The lower half of a robot's egg-shaped head needs a light, smooth, white cover; five are needed a year. Its upper rim meets the upper half in an oval 200 mm wide, reaching 112 mm in front of the neck's axis and 101 mm behind it, and a ring inside the rim, to which the cover is fixed, reaches 25 mm down. Below, a neck 108 mm wide and 88 deep comes up to 131 mm under the rim, and the head nods 30 degrees each way about a lateral axis 141 mm under the rim. It carries only itself, and must hide the neck's top.

For five covers a year an injection mould is out of proportion, and a print of this size needs much filling before it looks smooth. I thermoform ABS over a simple form and paint it white. With 40 mm of sheet left round the form, the draw about doubles the sheet's area, so I start from 5 mm to leave a wall of 2.5 mm on average.

The head is parted where it is widest. From that rim the shell narrows steadily, from 200 mm to 138 at the chin, so it draws straight off the form without undercuts. It is formed chin up and then trimmed at both ends, 149 mm apart. That puts the lower edge 18 mm below the neck's top, and 7 mm at the crowns of its two arches, which hides it while the head is level. The shell alone wouldn't hide it when the head nods: from about 5 degrees back the neck's top would show in front, and from about 6 degrees forward behind; at 30 degrees the gaps under the shell are about 31 and 28 mm high. A longer shell would strike the neck, so I bond a skirt of soft black neoprene, 1 mm thick, inside the lower edge. It ends level, 40 mm below the shell's edge and 51 below the arches' crowns. Even if it tilts stiffly with the head, it reaches 51 x cos 30° = 44 mm down from the crowns, past both gaps; on the other side it bends against the neck. It is cut from flat sheet and adds about 30 g. The program draws the formed shell alone. The open end lets the neck in.

The lower edge is routed to a shallow arch in front and another behind, each 124 mm wide and 11 high. With the head 30 degrees back, a straight edge behind would come within about 1 mm of the neck's corners and pinch the skirt; the arch leaves about 4 mm. There are no screw holes: the ring is bonded inside the rim, so the face stays unbroken.

CAD program (build123d, mm):

```python
"""Face shell. The rim is at z = 809 with the chin below it, the neck's axis is at x = 0, y = 8, and the face looks toward -y.
A skirt of 1 mm neoprene, a piece of its own, is bonded inside the lower edge."""

import math
from functools import cache
from build123d import *

COVER = 2.5  # wall after forming
HEAD_ROWS = [(660, 69, -66, 76, 2.5), (685, 78, -77, 86, 2.4), (720, 89, -89, 96, 2.3), (765, 97, -100, 105, 2.2), (809, 100, -104, 109, 2.2), (860, 94, -98, 104, 2.1),
             (900, 79, -82, 92, 2), (930, 55, -56, 68, 2), (948, 28, -25, 39, 2), (954, 8, -2, 16, 2)]
HEAD_SPLIT = 809  # where the head is widest, so that both shells leave their tools
CHIN_ARCH = (124, 11)  # width and height; the one behind keeps the skirt from being pinched on the neck
LEFT = (1, 0, 0)
FRONT = (0, -1, 0)
BACK = (0, 1, 0)


def sin(degrees):
    return math.sin(math.radians(degrees))


def cos(degrees):
    return math.cos(math.radians(degrees))


def hoop(points):
    """A smooth closed outline through the points, in two halves."""
    points, half = [Vector(p) for p in points], len(points) // 2
    at = lambda k: points[k % len(points)]
    heading = lambda k: (8 * (at(k + 1) - at(k - 1)) - at(k + 2) + at(k - 2)) / 12
    return Wire([Edge.make_spline([at(k + i) for i in range(half + 1)], [heading(k), heading(k + half)], parameters=list(range(half + 1)), scale=False) for k in (0, half)])


def oval(z, half, y0, y1, n):
    """A section at height z: 2 is an ellipse, 5 nearly square."""
    reach = lambda a: (abs(cos(a)) ** n + abs(sin(a)) ** n) ** (-1 / n)
    return hoop([(half * reach(a) * cos(a), (y0 + y1) / 2 + (y1 - y0) / 2 * reach(a) * sin(a), z) for a in range(15, 375, 15)])


def sculpted(rows, wall=0, closed=False):
    """A smooth body along z through rows (z, half width, y0, y1, n); with wall, the room inside it, which is open below, and above unless closed."""
    guide = [Edge.make_spline([(r[0], r[1], r[2]) for r in rows]), Edge.make_spline([(r[0], r[3], r[4]) for r in rows])]
    fine = [[g.position_at(k / 200) for k in range(201)] for g in guide]
    sections = []
    for k in range(0, 201, 10):
        a, ahead = fine[0][k], fine[0][min(k + 1, 200)] - fine[0][max(k - 1, 0)]
        b = min(fine[1], key=lambda p: abs(p.X - a.X))
        b = b + (lambda t: t * ((a.X - b.X) / t.X))(guide[1].tangent_at(fine[1].index(b) / 200))
        slope = math.degrees(math.atan2(ahead.Y, ahead.X))
        inward, z = wall * cos(slope), a.X + wall * sin(slope)
        if wall and k == 0:
            inward, z = (wall + sin(slope)) / cos(slope), rows[0][0] - 1
        if wall and k == 200 and not closed:
            z = rows[-1][0] + 1
        sections.append(oval(z, a.Y - inward, a.Z + inward, b.Y - inward, max(b.Z, 2)))
    return Solid.make_loft(sections)


def slab(x, y, z):
    """A box between the given limits."""
    return Solid.make_box(x[1] - x[0], y[1] - y[0], z[1] - z[0], Plane((x[0], y[0], z[0])))


@cache
def head_skin(wall=0):
    return sculpted(HEAD_ROWS, wall, True)


def from_the_front(z):
    return Plane((0, -110, z), x_dir=LEFT, z_dir=FRONT)


def chin_arch():
    """The circle that the arch is cut to, and its frame."""
    width, rise = CHIN_ARCH
    r = width ** 2 / (8 * rise) + rise / 2
    with BuildSketch() as arch:
        Circle(r)
    return from_the_front(HEAD_ROWS[0][0] + rise - r), arch.sketch


def head_shell(bottom, top):
    return head_skin().cut(head_skin(COVER)) & slab((-120, 120), (-120, 120), (bottom, top))


@cache
def make_face_shell():
    frame, arch = chin_arch()
    with BuildPart() as shell:
        add(head_shell(0, HEAD_SPLIT))
        extrude(frame * arch, -2 * frame.origin.Y, BACK, mode=Mode.SUBTRACT)  # through front and back
    return shell.part


result = make_face_shell()
```
